Four of these posts, 1,600 a year, hold the two frame plates of a small quadcopter 22 mm apart. At each end an M2 screw 6 mm long comes in through the plate, which is 2.5 mm thick below and 1.5 mm above. Strap pull and a hard landing press about 11 N onto the worst post, the rear pair must also stop a soft antenna holder from turning on them, and at the front pair a camera plate's edge lies 2.4 mm from the post's axis, whichever way the post ends up facing.

Strength hardly matters here: 11 N on about 10 mm² is 1 MPa. Aluminium 6061-T6 is light enough and taps cleanly.

The holder needs flats to grip, so the post is hexagon bar, which needs no work on its sides. At 4 mm across flats its corners reach 2.31 mm from the axis and pass the camera plate in any position. A 4.5 mm bar would reach 2.60 mm and could foul it. Round the M2 thread 1 mm of metal remains at the flats.

The screws enter 3.5 mm at the bottom and 4.5 mm at the top. Both ends are threaded 5.5 mm deep in a hole drilled 7 mm, so neither screw bottoms and the post fits either way up. Each is sawn, then faced, drilled and tapped in a collet, and anodised.

CAD program (CadQuery, mm):

```python
"""Standoff."""

import math

import cadquery as cq

CLEAR_HEIGHT = 22
POST_AF, POST_THREAD, POST_DRILLED = 4, 5.5, 7  # thread and hole depths
M2 = 2
M2_CORE = 1.6

post = (
    cq.Workplane("XY")
    .polygon(6, POST_AF / math.cos(math.radians(30)))
    .extrude(CLEAR_HEIGHT)
)
for end in (">Z", "<Z"):
    post = post.faces(end).workplane().hole(M2, POST_THREAD)
    post = post.faces(end).workplane().hole(M2_CORE, POST_DRILLED)

result = post
```
